An idler gear between two others needs a fixed axle, held at one end only. Counting outward from the machined seat on the wrist housing, 32 mm across, the gear's teeth are centred at 16 mm. Its double-row bearing, 20 x 42 x 16 mm, is centred there too. The gear's own bore is 37 mm beside the bearing.

In the seat is a bore 16 mm wide and 5 mm deep, with an M8 thread below it. A cover closes the space at 38 mm. The two meshes push the axle sideways with 1.6 kN at peak, in either direction. The M8 screw may be tightened to 6 kN, over a 4 mm washer. Two sit in each robot, so 600 are made a year, running in grease.

The load acts 16 mm off the seat, so the stud must sit square and not rock. A 16 mm pilot, 4.5 mm long, takes the side force, about 2 mm below the seat. A 26 mm collar spreads the foot: at 6 kN it stays closed up to about 6,000 x 4.5 mm = 27 N·m, against 1.6 kN x 18 mm = 29. So at 6 kN the foot lifts at one edge at peak. A torque wrench scatters by some 25 % either way, and a screw that never passes 6 kN may then hold only 3.6 kN, or 16 N·m.

A wider foot alone can't cure this: even a hair-thin ring at the rim of the 32 mm seat would only just hold 3.6 kN x 8 mm = 29 N·m. What limits the screw is the washer: 6 kN bends one of C45 to about 360 N/mm², near its yield point. So the washer's designer is asked for tempered 42CrMo4 instead, still 4 mm thick, and the lead engineer for leave to set the screw to 10 kN over it. At least 7.5 kN x 4.5 mm = 34 N·m then holds the foot, and at most 12.5 kN bends the washer to about 750 N/mm², against a yield point of 900. The stud bears this in its present shape: its foot presses on the seat with some 70 N/mm² at most. Until both agree, the 6 kN stands and the foot lifts at peak. The model below draws only the stud, without the washer or the screw.

The collar is 8 mm long, which puts the bearing under the middle of the teeth, and it clears the gear's 37 mm bore. The 20 mm journal ends 0.5 mm inside the bearing, so the washer grips the inner ring. A 9 mm bore lets one M8 screw hold stud, ring and washer, with its head below the cover.

It is turned from tempered 42CrMo4, and the two fits are ground last.

The model, in FreeCAD:

```python
"""Idler stud. z runs outward along its axis; the housing's seat is at z = 103."""

import FreeCAD as App
import Part
from FreeCAD import Vector

EDGE = 0.5  # lead-in on turned edges
SLIP = 0.02  # a hub's or spigot's clearance, taken off the shaft
PROUD = 0.5  # a hub stands beyond its shaft's end, so that the end screw clamps it
H7 = 0.01
CLEARANCE = {8: 9}

CHEEK_GEAR_Z0, CHEEK_GEAR_Z1 = 8, 26
SEAT_END = 102
POCKET_FLOOR = 104
B3004 = (20, 42, 16)
IDLER_BEARING_Z, STUD_PILOT = SEAT_END + (CHEEK_GEAR_Z0 + CHEEK_GEAR_Z1 - B3004[2]) / 2, 5
STUD_FACE, STUD_END = POCKET_FLOOR - 1, IDLER_BEARING_Z + B3004[2] - PROUD
SHAFT = 20

start = STUD_FACE - STUD_PILOT + 0.5
pilot = (16 - SLIP) / 2
collar = 26 / 2
journal = (SHAFT - H7) / 2
bore = CLEARANCE[8] / 2

# (radius, z) from the bottom up the outside, then down the bore
points = [
    (pilot - EDGE, start),
    (pilot, start + EDGE),
    (pilot, STUD_FACE),
    (collar - EDGE, STUD_FACE),
    (collar, STUD_FACE + EDGE),
    (collar, IDLER_BEARING_Z - EDGE),
    (collar - EDGE, IDLER_BEARING_Z),
    (journal, IDLER_BEARING_Z),
    (journal, STUD_END - EDGE),
    (journal - EDGE, STUD_END),
    (bore + EDGE, STUD_END),
    (bore, STUD_END - EDGE),
    (bore, start + EDGE),
    (bore + EDGE, start),
]
profile = Part.Face(Part.makePolygon([Vector(r, 0, z) for r, z in points + points[:1]]))

result = profile.revolve(Vector(0, 0, 0), Vector(0, 0, 1), 360)
Part.show(result)
```
